Please design the column of a table mirror's stand. Measure heights from its lower end, which rests on a 30 mm steel washer in a plastic socket, 30.4 mm in bore and 28.5 mm deep above the washer. At 221.5 mm the flange of an aluminium plug bears on the column's upper end; the plug below it is 27.6 mm across and 55 mm long.

Two 7 mm chromed rods enter the plug through the column, one from each side. They rise outward at 4 degrees, and their axes cross on the centreline at 201.9 mm. They mustn't touch the column. An M8 bolt up the middle, tightened to 4 N m, clamps everything. The mirror above can bend the column with 3.1 N m before the stand tips. It is in plain view, in white, in damp rooms. 20,000 a year.

The column is squeezed far harder than it is bent. The bolt pulls with about 4 / (0.2 x 0.008) = 2,500 N. Stock steel tube, 30 mm across with a 1 mm wall, fits the socket with 0.2 mm all round and leaves the same round the plug. It must be ordered with the inner weld bead removed: a bead over 0.4 mm high would keep the plug out.

Its weakest section is at the rod holes: 91 - 2 x 8 x 1 = 75 mm², so the clamp gives 33 MPa. Bending adds 3,100 / 639 = 5 MPa on the full tube. Mild steel S235 has ample reserve.

The tube is sawn to 221.5 mm, cross-drilled in a jig and powder coated white against damp. One 8 mm hole runs straight through both walls at 202.9 mm. That is 1 mm above the point where the rods' axes cross, because each rod has risen by that much when it reaches the wall. The hole leaves about 0.5 mm round the rod for the coating and for scatter, so the plug carries the rods and the thin wall doesn't.

CAD program (CadQuery, mm):

```python
"""Post."""

import cadquery as cq
from math import cos, radians, tan

SOCKET_Z = 27
POST_WASHER_T = 1.5  # spreads the tube's edge over the socket's floor
POST_D = 30
POST_WALL = 1
POST_L = 221.5
AXIS_Z = 358.5
YOKE_X = 124
YOKE_R = 119
POST_HOLE = 8
YOKE_DROP = 4.5
COLLAR_L = 4
YOKE_SLANT = 4
POST_Z = SOCKET_Z + POST_WASHER_T
ARC_X, ARC_Z = YOKE_X - YOKE_R, AXIS_Z - YOKE_DROP - COLLAR_L  # centre of the arc that bends a rod up toward the mirror, its height taken from the table
SLANT = radians(YOKE_SLANT)
YOKE_Z = ARC_Z - YOKE_R / cos(SLANT) - ARC_X * tan(SLANT)  # where the rods' axes cross, above the table
CROSS_Z = YOKE_Z + POST_D / 2 * tan(SLANT)

post = (
    cq.Workplane("XY")
    .circle(POST_D / 2)
    .circle(POST_D / 2 - POST_WALL)
    .extrude(POST_L)
)
cross_hole = (
    cq.Workplane("YZ", origin=(0, 0, CROSS_Z - POST_Z))
    .circle(POST_HOLE / 2)
    .extrude(POST_D, both=True)
)

result = post.cut(cross_hole)
```
